A spray pipe, 21.3 mm in diameter, is held at two places in front of a crawler's rail, and at each a loose jaw presses it into a fixed holder. Take the rail's face and the pipe's axis as datums. The axis is 50 mm in front of the face. The holder's arm passes over the pipe, its flat underside 6 above the axis, and cups the pipe from above and in front. An M6 thread points down from the arm, 21 from the face. The holder's back plate is 8 thick. Four water jets push on the pipe with 136 N in all, up from the wall and toward the rail. The pipe must come off by taking out one screw per place, in wet ash. That makes 80 jaws a year.

With the screw between rail and pipe, the jaw works as a lever. Its heel bears on the arm's underside 9 to 13 mm from the rail's face, the screw pulls at 21, and the far end presses the pipe from below and behind, opposite the holder's cup. About the heel's edge the screw has 8 mm of lever and the pipe about 30, so a quarter of the screw's force reaches the pipe. The jets ask for only 68 N at each place.

From the heel the top slopes away, so nothing else touches the arm. The seat has the pipe's own diameter and ends 2 mm short of its axis. Once the screw is out, jaw and pipe come away downward. I mill the jaw from 6061-T6, 16 mm wide and 22 high, with a 6.6 hole for the screw. Its back stays 1 mm clear of the holder.

The part in CadQuery (millimetres):

```python
"""Bar jaw."""

import cadquery as cq

RAIL_Y = 160
RAIL_T = 15
BAR_Y = -225
BAR_D = 21.3
HOLDER_ARM = (6, 15)
JAW_Y = -21
JAW_FOOT = -16
CLEAR = {2: 2.4, 2.5: 2.9, 3: 3.4, 4: 4.5, 5: 5.5, 6: 6.6, 8: 9, 12: 13}

HOLDER_REACH = BAR_Y + RAIL_Y + RAIL_T  # from the rail's face to the bar's axis

under, toe = HOLDER_ARM[0], HOLDER_REACH + 2
jaw = (
    cq.Workplane("YZ")
    .polyline([(-9, under), (-13, under), (toe, -3), (toe, JAW_FOOT), (-9, JAW_FOOT)])
    .close()
    .extrude(8, both=True)
    .faces("<Z")
    .edges("|X")
    .fillet(3)
)
bar = cq.Workplane("YZ").center(HOLDER_REACH, 0).circle(BAR_D / 2).extrude(8, both=True)
screw = (
    cq.Workplane("XY", origin=(0, JAW_Y, JAW_FOOT))
    .circle(CLEAR[6] / 2)
    .extrude(under - JAW_FOOT)
)

result = jaw.cut(bar).cut(screw)
```
